Between a drone motor and the round pod that holds its speed controller we need a lid, which the motor stands on. All positions are from the motor's axis.

The pod's rim is 42 mm outside and 39 mm inside. Four bosses, 6 mm across, stand level with the rim on a 25 mm circle, at 45° to the arm, and M3 screws pass up through them into the motor.

The motor's foot is 34 mm across. Its shaft sticks out 2 mm below the foot and carries a retaining clip 9 mm across, which spins with it. Parts of the controller come within 0.4 mm of the rim's plane, so the shaft must not reach below that.

The controller's socket, 11.6 × 4.4 mm with round ends, stands 12.8 mm outboard of the axis, long side across the arm, and rises 2 mm above the rim. The lid has to line it up with the motor's plug. Phase current peaks at 30 A. Make 800 a year.

The shaft's 2 mm stub sets the thickness. At 2 mm the stub ends level with the lid's underside, and the socket comes flush with its top, where the motor's plug meets it.

I rout it from phenolic laminate. It lies round a live 30 A connector, and this material doesn't conduct. It is also stiff enough under the screws, because the bosses support it right where they clamp.

The disc is 42 mm across, flush with the pod. A 12 mm hole in the middle leaves 1.5 mm round the spinning clip. The socket's slot is 12 × 4.8 mm, 0.2 mm clear on every side: close enough to line the plug up as the motor is set down blind. The four screw holes are 3.4 mm. Between slot and screw holes about 2.5 mm of laminate remains, enough for a part that is only clamped.

CAD program (FreeCAD, mm):

```python
"""Motor plate."""

import math
import FreeCAD as App
import Part
from FreeCAD import Vector

CLEAR = {2.5: 2.9, 3: 3.4}
sin = lambda degrees: math.sin(math.radians(degrees))
cos = lambda degrees: math.cos(math.radians(degrees))
polar = lambda r, angle: (r * cos(angle), r * sin(angle))
square = lambda r: [polar(r, 45 + 90 * k) for k in range(4)]
PLATE_T = 2
POD_D = 42
MOTOR_HOLES = square(12.5)  # four M3 on a 25 mm circle
PHASES = [(12.8, y) for y in (-3.5, 0, 3.5)]
PHASE_PLUG = (11.6, 4.4, 9)


def slot(x, y, length, width, depth):
    """A round-ended slot along Y, centred on x, y."""
    r = width / 2
    h = length / 2 - r
    wire = Part.Wire([
        Part.LineSegment(Vector(x + r, y - h, 0), Vector(x + r, y + h, 0)).toShape(),
        Part.Arc(Vector(x + r, y + h, 0), Vector(x, y + h + r, 0), Vector(x - r, y + h, 0)).toShape(),
        Part.LineSegment(Vector(x - r, y + h, 0), Vector(x - r, y - h, 0)).toShape(),
        Part.Arc(Vector(x - r, y - h, 0), Vector(x, y - h - r, 0), Vector(x + r, y - h, 0)).toShape(),
    ])
    return Part.Face(wire).extrude(Vector(0, 0, depth))


def holes(spots, d, depth):
    return [Part.makeCylinder(d / 2, depth, Vector(x, y, 0)) for x, y in spots]


plate = Part.makeCylinder(POD_D / 2, PLATE_T)
plate = plate.cut(Part.makeCylinder(6, PLATE_T))
plate = plate.cut(slot(*PHASES[1], PHASE_PLUG[0] + 0.4, PHASE_PLUG[1] + 0.4, PLATE_T))
for hole in holes(MOTOR_HOLES, CLEAR[3], PLATE_T):
    plate = plate.cut(hole)

result = plate
Part.show(result)
```
